Design the body of a bench rack that holds 50 large sample tubes, 13 to 17 mm in diameter and from 75 mm tall, each with a 1.5 ml microtube beside it (13 mm rim, 38 mm from rim to tip, standard hole 11.0 to 11.6 mm). Taking the bench surface as datum, the body must stay within 80 mm of height, 290 mm of length and 150 mm of width, and a 75 mm tube must stand at least 5 mm proud of it. It carries 15 N of tubes when lifted by its ends and bears a 20 N hand on top; an identical empty body must slide into it with a step of at most 30 mm. It is steamed at 121 °C, washed with bleach and ethanol, and must drain. We need 30,000 a year.

One polypropylene moulding does the whole job: it bears the steam and the washing, and has no joints to trap liquid. The section is a Z of top, sloping guide plate and base, so bodies slide into each other. At 17.5 degrees the step is (4 + 3.15) / tan 17.5° = 22.7 mm.

The slope also lets a mould that opens across the width form the guide holes without pins, because an 18 mm hole spans 5.7 mm of height in a plate 3.15 mm thick upright. Slides form the holes in the top and the base.

Each opening joins an 18 mm and an 11.2 mm hole on the diagonal, which keeps the pitch at 24 mm. The top stands at 68 mm, so a 13x75 tube, resting in its 8 mm seat, is 8.6 mm proud.

A bare Z would close under a hand. A 16 mm brace at each end ties the top to the base, and a 2 mm rib stiffens the free edge between them.

The model, in build123d:

```python
"""Rack."""

from math import cos, isclose, radians, tan
from build123d import *

LENGTH, WIDTH, HEIGHT = 250, 136, 68  # over the plates' middle, without braces and rib
CORNER_R, WALL_WRAP = 10, 55  # the walls follow the corners for so many degrees
WALL = 3  # base, guide plate, front and rear wall
TOP_T = 4  # kept a little full to bear a thumb
DRAFT = 1  # the plates narrow toward their walls, and so lead into another rack
HOLE_DRAFT = 1.5  # in the top and the base, and on the rib
FRONT_H = 12
SLOPE = 17.5  # guide plate
BEND_R, ROOT_R = 1.5, 1.25  # outside and inside of the bends
RIB_L, RIB_W, RIB_H, RIB_R, RIB_RAMP = 230, 4, 2, 0.7, 3  # along the top's free edge
BRACE_W, BRACE_ANGLE, BRACE_Y = 16, 36, 56  # width, slant, reach from the middle
BRACE_R, BLEND_R = 1, 2  # its edges and roots; into the plates' ends
BRACE_OUT = 5  # beyond the plates' ends, kept a little full to bear a hand's squeeze
NEST_GAP = 1.2  # inside a brace, so that another rack's plates slide in past it
COLUMNS, ROWS, PITCH = 10, 5, 24
LARGE_D = 18  # tubes of 13 to 17: 13x75, 13x100, 16x100, 15 ml conical
SMALL_D = 11.2  # tubes of 8 to 11: the standard rack hole for 1.5 and 2 ml microtubes
LOBE_GAP, LOBE_ANGLE, WAIST = 14.4, 45, 4  # a 17 tube passes a microtube's 13 rim
LEAD_IN = 0.5  # at each mouth
SEAT_D, DRAIN_D = 8, 15  # through the base
CUP_D = 7.5  # conical seat in the guide plate: keeps a rimless 8 tube out of the drain below
SMALL_GUIDES = [None, None, CUP_D, CUP_D, SMALL_D]  # guide plate under the small lobes, from the front row
FLARE = 11  # degrees: the guide holes' lead-in, and the seats' cone, that of a 1.5 ml microtube
STEP_DOWN, STEP_ANGLE = 0.7, 4  # the step that relieves a guide hole's uphill half from below: land, rise
TAPER, HOLE_TAPER = tan(radians(DRAFT)), tan(radians(HOLE_DRAFT))
FRONT, REAR, END = -WIDTH / 2, WIDTH / 2, LENGTH / 2
INSIDE = REAR - WALL  # inner face of the front and the rear wall
OUTER, CEILING, CREST = END + BRACE_OUT, HEIGHT - TOP_T, HEIGHT + RIB_H
GUIDE_T = WALL / cos(radians(SLOPE))  # measured upright
LOBE = LOBE_GAP * cos(radians(LOBE_ANGLE))
SHIFT = (LOBE + SMALL_D / 2 - LARGE_D / 2) / 2  # centres the figure eights on the top
ROW_Y = [(row - (ROWS - 1) / 2) * PITCH - SHIFT for row in range(ROWS)]
UPPER, LOWER = 1, -1  # the folds of the Z, by the side on which their wall stands


def guide_z(y):
    """Height of the guide plate's upper face."""
    return FRONT_H + (y - FRONT) * tan(radians(SLOPE))


GUIDE_MIDDLE = Plane((0, 0, guide_z(0) - GUIDE_T / 2)).rotated((SLOPE, 0, 0))


def z_section():
    """End view: base, front wall, guide plate, rear wall, top and edge rib."""
    with BuildSketch() as z:
        Polygon((FRONT, 0), (REAR, 0), (REAR, WALL), (-INSIDE, WALL),
                (-INSIDE, guide_z(-INSIDE) - GUIDE_T), (REAR, guide_z(REAR) - GUIDE_T),
                (REAR, HEIGHT), (FRONT + RIB_W, HEIGHT),
                (FRONT + RIB_W - RIB_H * HOLE_TAPER, CREST), (FRONT + (TOP_T + RIB_H) * HOLE_TAPER, CREST),
                (FRONT, CEILING), (INSIDE, CEILING), (INSIDE, guide_z(INSIDE)), (FRONT, FRONT_H), align=None)
        fillet([v for v in z.vertices() if isclose(abs(v.X), INSIDE)], ROOT_R)
        front, *_, rear = z.vertices().group_by(Axis.X)
        fillet(front.sort_by(Axis.Y)[:2] + rear.sort_by(Axis.Y)[-2:], BEND_R)
        *_, deck, crest = z.vertices().group_by(Axis.Y)
        fillet(crest + deck.sort_by(Axis.X)[:1], RIB_R)
    return z.sketch


def plan(fold, margin=0):
    """A fold from above, narrowing toward its wall."""
    front, rear = (END + margin - fold * y * TAPER for y in (FRONT, REAR))
    with BuildSketch() as outline:
        Polygon((-front, FRONT), (front, FRONT), (rear, REAR), (-rear, REAR), align=None)
    return outline.sketch


def room(fold, reach, radius=0):
    """The wedge of air in a fold, from brace to brace and so far to the front and the rear."""
    plate, under = (CEILING, 0) if fold == UPPER else (WALL, GUIDE_T)
    with BuildPart() as wedge:
        with BuildSketch(Plane.YZ):
            Polygon((-reach, plate), (reach, plate), (reach, guide_z(reach) - under),
                    (-reach, guide_z(-reach) - under), align=None)
        extrude(amount=OUTER, both=True)
        extrude(plan(fold, NEST_GAP), HEIGHT, mode=Mode.INTERSECT)
        if radius:
            fillet(wedge.edges().group_by(Axis.Y)[1], radius)
    return wedge.part


def brace():
    """Stock for the right brace, from the top's free edge to the base's, a little crowned outside."""
    half, root, edge = BRACE_W / 2, END - WALL, OUTER - BRACE_W * TAPER
    with BuildPart() as bar:
        with BuildSketch(Plane((0, 0, HEIGHT / 2)).rotated((90 - BRACE_ANGLE, 0, 0))) as section:
            Polygon((root, -half), (edge, -half), (OUTER, 0), (edge, half), (root, half), align=None)
            fillet(section.vertices().group_by(Axis.X)[1], BRACE_R)
        extrude(amount=WIDTH, both=True)
        with Locations((0, 0, HEIGHT / 2)):
            Box(2 * LENGTH, 2 * BRACE_Y, HEIGHT, mode=Mode.INTERSECT)
    return bar.part


def wall_end(fold):
    """Stock for the right end of a fold's wall, which follows the corner and ends square."""
    x, y = END - CORNER_R - (REAR - CORNER_R) * TAPER, fold * (REAR - CORNER_R)
    with BuildPart() as end:
        with BuildSketch(Plane.YZ.offset(x)), Locations((fold * REAR, HEIGHT / 2)):
            Rectangle(2 * WALL, HEIGHT - 2 * WALL)
        revolve(axis=Axis((x, y, 0), (0, 0, -fold)), revolution_arc=WALL_WRAP)
        split(bisect_by=GUIDE_MIDDLE, keep=Keep.TOP if fold == UPPER else Keep.BOTTOM)
    return end.part


def frame():
    """The braced Z, before its holes."""
    wall_ends, right_brace = [wall_end(UPPER), wall_end(LOWER)], brace()
    rooms = [room(fold, BRACE_Y, BRACE_R) for fold in (UPPER, LOWER)]
    with BuildPart() as envelope:
        for fold in UPPER, LOWER:
            with BuildSketch(Plane(GUIDE_MIDDLE.origin)) as outline:
                add(plan(fold))
                fillet(outline.vertices(), CORNER_R)
            extrude(amount=fold * HEIGHT)
    with BuildPart() as z:
        with BuildSketch(Plane.YZ):
            add(z_section())
        extrude(amount=OUTER, both=True)
        # the edge rib ramps down before the corners
        with BuildSketch(Plane.XZ):
            Polygon((RIB_L / 2, HEIGHT), (OUTER, HEIGHT), (OUTER, CREST), (RIB_L / 2 - RIB_RAMP, CREST), align=None)
            mirror(about=Plane.YZ)
        extrude(amount=WIDTH / 2, both=True, mode=Mode.SUBTRACT)
        # rounded corners, through all three tiers
        add(wall_ends)
        mirror(wall_ends, about=Plane.YZ)
        add(envelope.part, mode=Mode.INTERSECT)
        # a brace at each end, blended into the ends and the faces of the plates that it crosses
        add(right_brace)
        mirror(right_brace, about=Plane.YZ)
        slanted = z.edges().filter_by(Axis.Y.located(Rot(-BRACE_ANGLE, 0, 0)), tolerance=2 * DRAFT)
        fillet([e for e in slanted if abs(abs(e.center().X) - END) < NEST_GAP and e.length > WALL], BLEND_R)
        add(rooms, mode=Mode.SUBTRACT)
    return z.part


def figure_eight():
    """One opening in the top: two drafted lobes with their lead-ins, and a blunt waist."""
    with BuildPart() as opening:
        with BuildSketch(Plane((LOBE_GAP / 2, 0, CEILING))):
            Rectangle(LOBE_GAP, WAIST)
        extrude(amount=TOP_T)
        draft(opening.faces().filter_by(Axis.Y), Plane.XY.offset(CEILING), -HOLE_DRAFT)
        for d, x in (LARGE_D, 0), (SMALL_D, LOBE_GAP):
            throat = x + d / 2
            mouth = throat + (TOP_T - LEAD_IN) * HOLE_TAPER
            with BuildSketch(Plane.XZ):
                Polygon((x, CEILING), (throat, CEILING), (mouth, HEIGHT - LEAD_IN), (mouth + LEAD_IN, HEIGHT),
                        (x, HEIGHT), align=None)
            revolve(axis=Axis((x, 0, 0), (0, 0, 1)))
    return opening.part.rotate(Axis.Z, 180 - LOBE_ANGLE)


def half_hole(d, flare, fold):
    """A guide hole on one side of its step: half round toward that fold's wall, running out toward its mouth."""
    run = PITCH / 2
    with BuildPart() as half:
        with BuildSketch():
            with BuildLine():
                arc = CenterArc((0, 0), d / 2, fold * 90 - 90 + STEP_ANGLE, 180 - 2 * STEP_ANGLE)
                Polyline(arc @ 1, arc @ 1 + (arc % 1) * run, arc @ 0 - (arc % 0) * run, arc @ 0)
            make_face()
        extrude(amount=2 * WALL, both=True)
        if flare:
            draft(half.faces().sort_by(Axis.Z)[1:-1], Plane.XY, -flare)
        split(bisect_by=Plane.XY.rotated((STEP_ANGLE, 0, 0)), keep=Keep.TOP if fold == UPPER else Keep.BOTTOM)
    return half.part


def guide_holes(fold):
    """That fold's halves of all the holes in the guide plate, each plumb under its lobe."""
    column = [(LARGE_D, SHIFT, y) for y in ROW_Y]
    column += [(d, SHIFT - LOBE, y + LOBE) for d, y in zip(SMALL_GUIDES, ROW_Y) if d]
    holes = []
    for d, x, y in column:
        half = half_hole(d, FLARE if fold == UPPER or d == CUP_D else 0, fold)
        holes += [place * Pos(x, y, guide_z(y) - STEP_DOWN) * half for place in GridLocations(PITCH, 0, COLUMNS, 1)]
    return holes


def top_holes():
    """The tube places."""
    opening = figure_eight()
    return [Pos(SHIFT, -SHIFT) * place * opening for place in GridLocations(PITCH, PITCH, COLUMNS, ROWS)]


def base_holes():
    """A seat under each large lobe, and a drain between each four seats."""
    return [Pos(SHIFT, -SHIFT, WALL / 2) * place * Cone(d / 2 + WALL * HOLE_TAPER, d / 2, WALL)
            for d, fewer in ((SEAT_D, 0), (DRAIN_D, 1))
            for place in GridLocations(PITCH, PITCH, COLUMNS - fewer, ROWS - fewer)]


tiers = top_holes(), guide_holes(UPPER) + guide_holes(LOWER), base_holes()
with BuildPart() as rack:
    add(frame())
    for holes in tiers:
        add(holes, mode=Mode.SUBTRACT)

result = rack.part
```
